Inside the rear fuselage of a 32 kg drone, something must hold the top of the tail strut, a 14 mm carbon tube that stands on the ground. Take as datum the strut's axis at the height of two fore-and-aft carbon tubes, which are 10 mm in diameter and lie 41 mm to each side. The ground is 344 mm below, the inside of the thin plastic belly 68 mm below, and the strut ends 2 mm below. A plywood frame crosses the fuselage 21.5 mm behind. At rest the strut pushes up with about 100 N, and several times that at touchdown; a side load of 160 N can act at the ground. The belly is made of two halves with a glued seam under the strut, and its hole must not be loaded. 240 a year.

The side load decides the shape. With 342 mm of strut below its top and only 66 mm inside the fuselage, 160 N at the ground becomes 160 x 342 / 66 = 830 N at the belly. The skin cannot take that, so a sleeve with a 2.9 mm wall holds the strut right down to the skin's inside.

A 3 mm bulkhead spreads the force from the sleeve to the skin on both sides and up to the two tubes. Closed rings, 43 mm long, grip the tubes and end against the plywood frame, where they are glued. At the belly a seat 76 x 43 mm and 1.6 mm thick bridges the seam and gives the glue its area.

The sleeve's bore stops 2 mm below the datum under 8 mm of solid material, so a landing pushes on a stop and does not shear a glue line. Two oval windows lighten the bulkhead.

Sleeve, web, rings and curved seat in one piece are a job for sintered PA12.

The model, in CadQuery:

```python
"""Strut socket. A bulkhead from the longerons down to the belly, glued to the skin across its seam and to the tail frame.
Its sleeve holds the strut right down to the skin, so a side load on the foot bears on the sleeve."""

import math
import cadquery as cq

PLY = 3  # frames and ribs
BOND = 0.13  # glue line under a formed skin
PLAY = 0.2  # of tabs in slots and tubes in holes
GAP = 0.5  # round hatches and at field joints
HULL = [
    (-815, 34, 288, 356, 322, 2, 2),
    (-765, 62, 271, 383, 322, 2.1, 2.1),
    (-690, 88, 258, 415, 326, 2.1, 2.2),
    (-560, 110, 245, 461, 336, 2.2, 2.3),
    (-430, 121, 240, 488, 350, 2.3, 2.4),
    (-320, 125, 240, 497, 360, 2.5, 2.5),
    (-200, 127, 242, 497, 366, 2.6, 2.5),
    (0, 128, 248, 486, 370, 2.6, 2.5),
    (150, 124, 256, 470, 370, 2.6, 2.5),
    (300, 108, 263, 452, 368, 2.5, 2.4),
    (460, 85, 269, 434, 362, 2.4, 2.3),
    (625, 65, 276, 414, 350, 2.3, 2.2),
    (810, 49, 285, 386, 335, 2.1, 2.1),
    (1000, 32, 288, 352, 320, 2, 2),
]
TAIL_JOINT = 625
HULL_WALL = 1.1
KEEL_DRAFT = 2  # the halves meet in a shallow ridge
TAIL_FRAME_Y = TAIL_JOINT + GAP - 1.5 * PLY
LONGERON_X, LONGERON_Z = 41, 344
TIE = (10, 1)
FIN_Y = 598
STRUT = (14, 1)


def spline(points):
    return cq.Edge.makeSpline(points, parameters=list(range(len(points))))


def last_before(values, at):
    return sum(v <= at for v in values) - 1


def smooth(rows, at):
    """The values between rows, on curves that pass through them and never overshoot."""
    k = min(max(last_before([r[0] for r in rows], at), 0), len(rows) - 2)
    rate = lambda i, c: (rows[i + 1][c] - rows[i][c]) / (rows[i + 1][0] - rows[i][0])

    def slope(i, c):
        if i in (0, len(rows) - 1):
            end, inner = (0, 1) if i == 0 else (i - 1, i - 2)
            return rate(end, c) + (rate(end, c) - rate(inner, c)) * 0.4
        p, q = rate(i - 1, c), rate(i, c)
        return 2 * p * q / (p + q) if p * q > 0 else 0

    h = rows[k + 1][0] - rows[k][0]
    t = (at - rows[k][0]) / h
    return [(1 + 2 * t) * (1 - t) ** 2 * rows[k][c] + t * (1 - t) ** 2 * h * slope(k, c) + t * t * (3 - 2 * t) * rows[k + 1][c] + t * t * (t - 1) * h * slope(k + 1, c) for c in range(1, len(rows[0]))]


def stations(start, end, count, swing):
    """Places between start and end at even steps along the curve swing()."""
    fine = [start + (end - start) * k / 400 for k in range(401)]
    run = [0]
    for a, b in zip(fine, fine[1:]):
        run.append(run[-1] + math.hypot(b - a, swing(b) - swing(a)))
    steps = [run[-1] * k / count for k in range(1, count)]
    spots = [(last_before(run, s), s) for s in steps]
    return [start, *(fine[i] + (fine[i + 1] - fine[i]) * (s - run[i]) / (run[i + 1] - run[i]) for i, s in spots), end]


def hull_point(y, turn):
    """The skin at y, turn degrees round from the spine."""
    half, belly, spine, mid, above, below = smooth(HULL, y)
    s, c = math.sin(math.radians(turn)), math.cos(math.radians(turn))
    high, power = (spine - mid, above) if c > 0 else (belly - mid, below)
    r = (abs(s) ** power + abs(c) ** power) ** (-1 / power)
    lean = math.tan(math.radians(KEEL_DRAFT)) * half * abs(s) * c * c * math.copysign(1, c)
    return cq.Vector(half * r * s, y, mid + high * r * abs(c) - lean)


def hull_normal(y, turn):
    a, b = max(turn - 0.5, 0), min(turn + 0.5, 180)
    return (hull_point(y, b) - hull_point(y, a)).cross(hull_point(y + 1, turn) - hull_point(y - 1, turn)).normalized()


def hull_side(y, inset=0.0, count=20):
    """The left half of the section at y, from spine to belly, inset square to the skin."""
    points = []
    for k in range(count + 1):
        turn = 180 * k / count
        p, n = hull_point(y, turn), hull_normal(y, turn)
        flat = cq.Vector(n.x if 0 < k < count else 0, 0, n.z)
        points.append(p - flat * (inset / flat.Length**2))
    return points


def hull_outline(y, inset):
    left = hull_side(y, inset)
    return cq.Wire.assembleEdges([spline(left), spline([cq.Vector(-p.x, p.y, p.z) for p in left[::-1]])])


def hull_stations(start, end):
    return stations(start, end, max(round((end - start) / 35), 8), lambda y: 2 * smooth(HULL, y)[0])


def hull(start, end, inset=0.0):
    """The solid fuselage between two stations."""
    return cq.Solid.makeLoft([hull_outline(y, inset) for y in hull_stations(start, end)])


SEAT = HULL_WALL + BOND  # from the outside of the fuselage to what is glued in it
RING = TIE[0] + 5  # printed round a longeron or a lock pin


def paired(*spots):
    return [(s * x, z) for x, z in spots for s in (1, -1)]


def hull_near(y, inset=0.0, reach=60):
    return hull(y - reach, y + reach, inset)


STRUT_TOP = LONGERON_Z - 2
STRUT_SEAT = 76, 2 * (TAIL_FRAME_Y - PLY / 2 - FIN_Y), 1.6  # width, length and thickness of the socket's seat in the belly

(width, length, thick), depth = STRUT_SEAT, LONGERON_Z - smooth(HULL, FIN_Y)[1] + 5
skin_ = lambda inset: cq.Workplane(obj=hull_near(FIN_Y, inset).translate(cq.Vector(0, -FIN_Y, -LONGERON_Z)))

seat = (
    cq.Workplane("XY", origin=(0, 0, -depth))
    .box(width, length, depth / 2, centered=(True, True, False))
    .cut(skin_(SEAT + thick))
)
web = (
    cq.Workplane("XZ")
    .center(0, (6 - depth) / 2)
    .rect(160, depth + 6)
    .extrude(PLY / 2, both=True)
    .cut(cq.Workplane("XZ").pushPoints(paired((30, -26))).ellipse(14, 15).extrude(PLY, both=True))
)
sleeve = cq.Workplane("XY", origin=(0, 0, -depth)).circle(STRUT[0] / 2 + 3).extrude(depth + 6)
longerons = cq.Workplane("XZ").pushPoints(paired((LONGERON_X, 0)))

result = (
    seat.union(web)
    .union(sleeve)
    .intersect(skin_(SEAT))
    .union(longerons.circle(RING / 2).extrude(length / 2, both=True))
    .cut(longerons.circle((TIE[0] + PLAY) / 2).extrude(length, both=True))
    .cut(
        cq.Workplane("XY", origin=(0, 0, -depth))
        .circle((STRUT[0] + PLAY) / 2)
        .extrude(depth + STRUT_TOP - LONGERON_Z)
    )
)
```
